- Frees a plug from its cage: pulled back 2 mm, it lifts two spring flaps out from behind fixed shoulders, then returns.
- Datum (mm): plug tip x=0, centre y=0, underside z=0.
- Flaps: 0.25 thick, 3.3 N each; shoulders at x=33.8, edges at y=±8.825, gap between them z=3.25–5.25.
- Housing: sides y=±9.175; grooves z=2.1–6.4, floors y=±8.675, but ±8.45 at x=29–31.8 and ±7.675 at x=31.8–43.5. Roof slots x=35.3–40.3, to z=7.25, outer walls y=±8.175. Rooms for spring lugs x=43.65–48.05, in to y=±5.55, z=4.25–6.4; from them, troughs for the springs run back to x=54, y=±5.7–7.5, up to z=6.97. Front stop x=55, behind which the grooves rise to z=10.05; rear stop x=64.5, z=2.1–3.5. Rear deck z=10.
- Highest point z=11.9.
- Two springs push forward at x=46, y=±6.6, z=6.08: 1.3 to 2.8 N each, bore 1.1.
- A soft tab, 16 wide and 1.65 thick at its root, joins behind x=68, wraps the bridge from below and in front, forward to x=62.7, and pulls with 30 N.
- 250 cycles; 200,000 pieces a year.

The arms have only 0.5 mm of depth in the housing's grooves, so this is sheet: hard 301 stainless, 0.35 thick, from a progressive die. All formed bends have an inside radius of 1.4, four times the thickness.

Each arm's tip is a 20° cam with its crest at x = 31.8, so 2 mm of travel brings the crest to the shoulder. The flap then stands about 0.26 clear of the edge, or 0.16 when it presses the arm against the housing. Behind the cam the arm dips by 1 mm, to let the flap fall. The tip turns in by 5°, below the housing's side, so that it does not catch on the cage.

The springs push inside the arms and splay them. Ears in the roof slots stop that after 0.05. Lugs bent inward seat the springs, and a 2 mm pip on each centres the coil.

A bridge over the deck joins the arms. Its tail steps down by 0.65 and has three windows, which key the tab. A lubricant film keeps the pull low.

CAD program (CadQuery, mm):

```python
"""Latch slider."""

import cadquery as cq
from math import radians, tan

width = 18.35
height = 8.5
gap = 0.1
sheet = 0.35
bend_r = 4 * sheet
arm_y, arm_z, finger_z = (width - gap) / 2, (2.25, 6.25), (3.4, 5.1)
finger_x, crest_x, arm_x, joggle_x, dip, cam_angle = 29.2, 31.8, 35.1, 38.8, 1, 20
plate_x = 55
plate_z = 9.9
plate_lean = 0.2
heel_x = 62.5
heel_z = 4.75
heel_end = 66.5
bridge_x, bridge_z = (63.5, 68), height + 3.4
tip_angle = 5  # the cam's tip turns in below the shell's side, and leads into the cage
ear_x = (35.8, 37.8)
ear_z = 7.1
lug_x, lug_y, relief_w, relief_d, pip_l, pip_w = (44, 46), 5.75, 0.5, 1.9, 2, 0.7
step_x, step_d, step_angle, tail_end, tail_w = 68.7, 0.65, 30, 73.4, 14.2
key_x, key_ys, key_l, key_w, key_r = 71.75, (-4.4, 0, 4.4), 1.5, 3.2, 0.4
cam_run, step_run = dip / tan(radians(cam_angle)), step_d / tan(radians(step_angle))
tip_drop = (crest_x - finger_x) * tan(radians(tip_angle))
spring_y = 6.6
spring_z = arm_z[1] - sheet / 2
tab_under = sheet + 2 * step_d


def span(y):
    return -y, y


def arm_outline():
    """One arm of the slider from the side, up to its bend into the bridge."""
    bend_z, relief_z, (low, high) = bridge_z - sheet - bend_r, arm_z[1] - relief_d, arm_z
    return [(finger_x, finger_z[0]), (arm_x, finger_z[0]), (arm_x, low), (heel_x, low), (heel_x, heel_z), (heel_end, heel_z),
            (bridge_x[1], plate_z), (bridge_x[1], bend_z), (bridge_x[0], bend_z), (bridge_x[0], plate_z), (plate_x, plate_z), (plate_x - plate_lean, high),
            (lug_x[1] + relief_w, high), (lug_x[1] + relief_w, relief_z), (lug_x[0] - relief_w, relief_z), (lug_x[0] - relief_w, high),
            (ear_x[1], high), (ear_x[1], ear_z), (ear_x[0], ear_z), (ear_x[0], high), (arm_x, high), (arm_x, finger_z[1]), (finger_x, finger_z[1])]


def strip(plane, points, start, end):
    """Bent sheet along a middle line on the plane, drawn out between two offsets."""
    middle = [cq.Vector(*p) for p in points]
    body = cq.Workplane(plane).workplane(offset=start)
    # out along one side of the middle line, and back along the other
    for line in (middle, middle[::-1]):
        ways = [(b - a).normalized() for a, b in zip(line, line[1:])]
        sides = [cq.Vector(-way.y, way.x) * (sheet / 2) for way in ways]
        first, last = line[0] + sides[0], line[-1] + sides[-1]
        body = body.moveTo(first.x, first.y) if line is middle else body.lineTo(first.x, first.y)
        for i, corner in enumerate(line[1:-1]):
            setback = (bend_r + sheet / 2) * tan(ways[i].getAngle(ways[i + 1]) / 2)
            a = corner - ways[i] * setback + sides[i]
            b = corner + ways[i + 1] * setback + sides[i + 1]
            body = body.lineTo(a.x, a.y).tangentArcPoint((b.x, b.y), relative=False)
        body = body.lineTo(last.x, last.y)
    return body.close().extrude(end - start)


def make_latch_slider():
    y, top = arm_y - sheet / 2, bridge_z - sheet / 2
    # an arm: the cam at its tip, and the dip into which the cage's flap falls
    slider = strip("XY", [(finger_x, y - tip_drop), (crest_x, y), (crest_x + cam_run, y - dip), (joggle_x, y - dip), (joggle_x + cam_run, y), (bridge_x[1], y)], 0, bridge_z)
    outline = (
        cq.Workplane("XZ")
        .polyline(arm_outline())
        .close()
        .extrude(-width)
        .edges("|Y")
        .filter(lambda e: e.Center().z < plate_z + gap)
        .fillet(2 * gap)
    )
    slider = slider.intersect(outline)
    # the spring's lug with a pip for its bore, the other arm, and the bridge
    slider = slider.union(strip("YZ", [(lug_y, spring_z), (y, spring_z), (y, arm_z[0])], *lug_x))
    pip = (
        cq.Workplane("XY", origin=(lug_x[1], spring_y, spring_z))
        .box(2 * pip_l, pip_w, sheet)
        .edges("|Z")
        .fillet(2 * gap)
    )
    slider = slider.union(pip)
    slider = slider.mirror("XZ", union=True)
    slider = slider.union(strip("YZ", [(-y, plate_z), (-y, top), (y, top), (y, plate_z)], *bridge_x))
    # the tail steps down into the tab's root; the step and three windows key it
    slider = slider.union(strip("XZ", [(bridge_x[1], top), (step_x, top), (step_x + step_run, top - step_d), (tail_end, top - step_d)], *span(tail_w / 2)))
    keys = (
        cq.Workplane("XY", origin=(0, 0, bridge_z))
        .pushPoints([(key_x, key_y) for key_y in key_ys])
        .rect(key_l, key_w)
        .extrude(-tab_under)
        .edges("|Z")
        .fillet(key_r)
    )
    return slider.cut(keys)


result = make_latch_slider()
```
